- Carries two rollers that press against a pillar and keep a load arm level.
- Datum: pillar axis and this part's upper face; x points along the arm.
- Pillar's track: 229 mm across. The arm is lowered over it from above.
- Rollers: 72 mm across, mid-height 26 mm above the datum, load up to 7.8 kN each, toward the arm's end. Their studs have 24 mm shanks, 16 mm long, at x = 115.1, y = ±97.0, and set the rollers up to 3 mm off centre. A 40 mm collar above and a nut below clamp each stud.
- Arm's upright: 60 × 100 mm tube centred at x = 155, standing on top.
- Brace support: 8 mm plate, 90 mm wide, from x = 255 to 263.
- Guard round the rollers: 3 mm band standing on the edge; lid held by M5 screws at (−128, 0) and (62, ±122).
- 150 a year.

The plate must pass over the pillar yet hold two heavily loaded studs, so it is a closed ring with a nose toward the arm. It is S235, 20 mm thick, laser-cut.

The thickness takes the studs' whole 16 mm shank: 7,800 / (24 × 16) = 20 MPa on average in the hole, while the clamped collar takes the tipping moment. The 239 mm opening clears the track by 5 mm all round and leaves about 19 mm of steel beside each stud hole.

The plate is 280 mm wide at the rollers. At the worst stud setting a roller's edge reaches y = 136; the guard's inner face is at 137. Beyond them the sides bevel in to a nose 140 mm wide, which ends at x = 272 and supports upright and brace.

The stud holes are reamed after the arm is welded, in a jig located in the arm's upper hub. The M5 threads are blind, 10 mm deep.

The model, in build123d:

```python
"""Roller plate. Here z = 0 is its underside; the brief's datum, the upper face, lies at z = 20."""

import math
from collections import namedtuple
from build123d import *

UP = (0, 0, 1)
DOWN = (0, 0, -1)
PITCH = {2: 0.4, 2.5: 0.45, 3: 0.5, 4: 0.7, 5: 0.8, 6: 1, 8: 1.25, 10: 1.5, 12: 1.75, 16: 2}  # ISO metric coarse
Bore = namedtuple("Bore", "at along d depth tap pitch tap_depth ream blind")


def polar(radius, angle):
    return radius * math.cos(math.radians(angle)), radius * math.sin(math.radians(angle))


def reamed(points, along, d, depth, blind=False):
    return [Bore(Vector(p), Vector(along).normalized(), round(d - (0.2 if d < 13 else 0.5), 1), depth + 1.5 * blind, 0, 0, depth, d, blind) for p in points]


def tapped(points, along, d, depth, blind=False, pitch=None, through=None):
    """A blind thread has three pitches of pilot under it; with through, the pilot runs on to that depth."""
    pitch = pitch or PITCH[d]
    return [Bore(Vector(p), Vector(along).normalized(), round(d - pitch + 0.001, 1), through or depth + 3 * pitch * blind, d, pitch, depth, 0, blind) for p in points]


BAND_D = 229
CARRIAGE_T = 20
CARRIAGE_NOSE = 272
CARRIAGE_HALF = 70
CARRIAGE_GAP = 5
COLLAR_D = 280
COLLAR_T = 3
COLLAR_FRONT = 162
COLLAR_BEVEL = 28
COLLAR_SCREWS = [(-128, 0), (62, 122), (62, -122)]
ROLLER_D = 72
ROLLER_ANGLE = 39
STUD_SHANK = 24
STUD_THROW = 3
ROLLERS = [polar((BAND_D + ROLLER_D) / 2, side * ROLLER_ANGLE) for side in (1, -1)]
STUD_AIMS = [side * (ROLLER_ANGLE + 90) for side in (1, -1)]  # the throw lies along the band, half way through its setting
STUD_HOLES = [(x + polar(STUD_THROW, aim)[0], y + polar(STUD_THROW, aim)[1], CARRIAGE_T) for (x, y), aim in zip(ROLLERS, STUD_AIMS)]


def stand(point, way=UP, across=None):
    """The place whose z points along way."""
    return Location(Plane(origin=point, x_dir=across, z_dir=way))


def half_section(*corners):
    """The sketch that a turned piece is revolved from. Corners are (diameter, z), with a chamfer as a third size."""
    points, spots = [], [Vector(c[0] / 2, c[1]) for c in corners]
    for k, (corner, spot) in enumerate(zip(corners, spots)):
        beside = spots[k - 1], spots[(k + 1) % len(spots)]
        points += [spot + (other - spot).normalized() * corner[2] for other in beside] if len(corner) > 2 else [spot]
    with BuildSketch(Plane.XZ) as section:
        Polygon(*points, align=None)
    return section.sketch


def sink(bores):
    """Cuts the holes of a table into the piece being built."""
    tools = []
    for b in bores:
        wide, step = b.tap or b.ream or b.d, b.tap_depth if b.tap_depth < b.depth else 0
        corners = [(0, 1), (wide, 1), *([(wide, -step), (b.d, -step), (b.d, -b.depth)] if step else [(wide, -b.depth)]), (0, -b.depth - 0.3 * b.d * b.blind)]
        tools.append(stand(b.at, -b.along) * Solid.revolve(half_section(*corners).face(), 360, Axis.Z))
    add(tools, mode=Mode.SUBTRACT)


CARRIAGE_HOLES = reamed(STUD_HOLES, DOWN, STUD_SHANK, CARRIAGE_T) + tapped([(x, y, CARRIAGE_T) for x, y in COLLAR_SCREWS], DOWN, 5, 10, blind=True)


def collar_outline(inset=0, nose=False):
    """Round behind the column, straight past the rollers, and bevelled toward the upright; with nose, the bevel runs on to carry the brace."""
    r, corner = COLLAR_D / 2 - inset, COLLAR_FRONT + COLLAR_D / 2 - COLLAR_BEVEL - inset * math.sqrt(2)
    front = COLLAR_FRONT - inset
    half = [(0, r), (corner - r, r), *([(corner - CARRIAGE_HALF, CARRIAGE_HALF), (CARRIAGE_NOSE, CARRIAGE_HALF)] if nose else [(front, corner - front)])]
    with BuildSketch() as outline:
        with BuildLine():
            Polyline(*half, *[(x, -y) for x, y in half[::-1]])
            CenterArc((0, 0), r, 90, 180)
        make_face()
        fillet(outline.vertices().filter_by(lambda v: 1 < v.X <= COLLAR_FRONT), 2 * COLLAR_T - inset)
        if nose:
            fillet(outline.vertices().filter_by(lambda v: v.X > COLLAR_FRONT), 20)
    return outline.sketch


with BuildPart() as plate:
    with BuildSketch():
        add(collar_outline(nose=True))
        Circle(BAND_D / 2 + CARRIAGE_GAP, mode=Mode.SUBTRACT)
    extrude(amount=CARRIAGE_T)
    sink(CARRIAGE_HOLES)

result = plate.part
```
